This plate insulates the live circuit of a power module from its earthed heat sink and passes the heat through. It must withstand 2500 V AC for one minute.

Measure from the plate's middle. Two M4 screws pass at x = ±19.75 mm, guided by housing passages 4.5 mm wide. The housing's recess is 79.4 x 56.4 mm, and an adhesive bead fills the gap round the plate. Copper 0.3 mm thick is bonded to both faces at 1065 °C: up to 76.4 x 53.4 mm on the live side and 78 x 55 mm on the sink side. The hottest chip gives off 65 W over 12.5 x 11.3 mm.

The stack is clamped with 5 kN, spread over the live copper. We need 100,000 a year.

Alumina stands the bonding temperature and insulates well. At 0.38 mm the test's 3.5 kV peak gives 9.3 kV/mm, which I expect it to hold, and every module is tested. The hottest chip drives 0.46 W/mm² through it, for a drop of about 7 K, so a better conductor such as aluminium nitride isn't needed.

The plate is cast as tape and fired, and its faces stay as fired. The edges are ground in stacks to 79 x 56 mm, which leaves 0.2 mm a side for adhesive in the recess.

Two 5 mm holes are diamond drilled. While the adhesive cures, pins that fill the housing's 4.5 mm passages stand in them, so the ceramic can't end up inside a passage. A leaning screw meets plastic before it meets ceramic. There are no steps or slots, because a flat plate with round holes is all this process handles easily.

CAD program (CadQuery, mm):

```python
"""Ceramic. The plate's middle lies at x = MIDDLE, not at the origin; its sink side is at z = 0."""

import cadquery as cq

MIDDLE = -0.75
SCREW_PITCH = 39.5
SCREW_PAIR = [(-SCREW_PITCH / 2, 0), (SCREW_PITCH / 2, 0)]
SCREWS = [(MIDDLE + x, y) for x, y in SCREW_PAIR]
CERAMIC = 0.38
CERAMIC_L = 79
CERAMIC_W = 56
CERAMIC_HOLE = 5

result = (
    cq.Workplane("XY")
    .center(MIDDLE, 0)
    .rect(CERAMIC_L, CERAMIC_W)
    .extrude(CERAMIC)
    .faces(">Z")
    .workplane(origin=(0, 0, CERAMIC))
    .pushPoints(SCREWS)
    .hole(CERAMIC_HOLE)
)
```
